Cover the lift motor at the rear of a crawler's platform, and hold up a rear-camera plate.

Origin: the seam with the cover ahead, on the frame's top face; x rearward. The frame has M3 threads at x = 5, y = 0 and ±32, and ends at x = 28. Side plates stand 92 mm apart; their top edges run 2 mm above the frame's top, level to x = 30, then fall at 10° for 105 mm.

Along that slope, measured from the bend, there are M2.5 threads at 84 mm (y ±42.25) in small blocks, and at 101.5 mm (y ±24) in the camera plate, which is 7 mm thick. Blocks and plate end 2 mm below the side plates' edges. The camera's flange lies on the plate's rear face, from 20.5 mm left to 8.5 mm right of the middle, and rises 1.5 mm above the plate's top. The motor's axis lies 27 mm below the frame's top. Its rear part is 23.6 mm across, narrowing to 21.6 mm over the last 5.4 mm, and ends at x = 117.

Expect rubble, hosing and a 100 N pull by hand. No sealing needed. 200 a year.

One sheet with one bend follows the side plates: 30 mm level, then 105 mm at 10° down. The slope also aims the camera plate, which hangs square to it, 10° downward.

It is 2 mm 5052, laser-cut and folded with a 2 mm inside radius, which this alloy takes without cracking. Thicker sheet would sag less over the motor, but it would stand above the side plates' edges and catch rubble. The gap over the motor's rear end is only about 0.8 mm, so the bend angle has to be held.

The width is 91.6 mm, 0.2 mm clear of each side plate, so the cover lifts straight out. Three M3 and four M2.5 screws hold it, all sunk so that rubble slides off. The camera plate's two screws can stay in, and cover and camera then come away together.

A straight rear edge would touch the camera's flange, with no gap for paint or tolerance. So that edge has a notch 0.5 mm deep, from 22 mm left to 10 mm right of the middle, which is 1.5 mm past the flange at each end. Shortening the whole edge instead would leave only 0.2 mm of sheet behind the heads of the camera plate's screws.

CAD program (CadQuery, mm):

```python
"""Rear cover. x = 0 lies 4 mm behind the seam, and z = 0 on the motor's axis, 27 mm below the frame's top."""

import math
import cadquery as cq

SIDES = (-1, 1)  # left, right
CLEAR = {2: 2.4, 2.5: 2.9, 3: 3.4, 4: 4.5, 5: 5.5, 6: 6.6}  # ISO 273 clearance holes
SUNK_HEAD = 2.24  # ISO 10642 head diameter, in thread diameters
RAIL_Y = 46
FRAME_Z1 = 27
LID_T = 2
SEAM_X = -4
CREST_X = 26
SLOPE = 10
SLOPE_L = 105
CREST_SCREWS = [(1, 0), (1, -32), (1, 32)]
BLOCK_X = 84
BLOCK_Y = 42.75
REAR_X = 98
REAR_T = 7
REAR_SCREW_Y = 24
NOTCH_DEPTH = 0.5
NOTCH_Y = (-22, 10)  # the rear edge clears the camera's flange here
SLOPE_SCREWS = [(x, s * y) for x, y in ((BLOCK_X, BLOCK_Y - 0.5), (REAR_X + REAR_T / 2, REAR_SCREW_Y)) for s in SIDES]

CREST = cq.Plane(cq.Location((CREST_X, 0, FRAME_Z1), (0, SLOPE, 0)))  # underside of the rear cover's slope

end = CREST.toWorldCoords((SLOPE_L, 0, 0))
over = CREST.toWorldCoords((SLOPE_L, 0, LID_T))
ridge = CREST_X + LID_T * math.tan(math.radians(SLOPE / 2))

flat_top = cq.Workplane("XY", origin=(0, 0, FRAME_Z1 + LID_T))
slope_top = cq.Workplane(CREST).workplane(offset=LID_T)

cover = (
    cq.Workplane("XZ")
    .polyline([
        (SEAM_X, FRAME_Z1),
        (CREST_X, FRAME_Z1),
        (end.x, end.z),
        (over.x, over.z),
        (ridge, FRAME_Z1 + LID_T),
        (SEAM_X, FRAME_Z1 + LID_T),
    ])
    .close()
    .extrude(RAIL_Y - 0.2, both=True)
    .edges(cq.selectors.NearestToPointSelector((CREST_X, 0, FRAME_Z1)))
    .fillet(LID_T)
    .edges(cq.selectors.NearestToPointSelector((ridge, 0, FRAME_Z1 + LID_T)))
    .fillet(2 * LID_T)
)
cover = (
    cover.copyWorkplane(flat_top)
    .pushPoints(CREST_SCREWS)
    .cskHole(CLEAR[3], SUNK_HEAD * 3, 90)
)
cover = (
    cover.copyWorkplane(slope_top)
    .pushPoints(SLOPE_SCREWS)
    .cskHole(CLEAR[2.5], SUNK_HEAD * 2.5, 90)
)
cover = (
    cover.copyWorkplane(slope_top)
    .moveTo(SLOPE_L, sum(NOTCH_Y) / 2)
    .rect(2 * NOTCH_DEPTH, NOTCH_Y[1] - NOTCH_Y[0])
    .cutBlind(-2 * LID_T)
)

result = cover
```
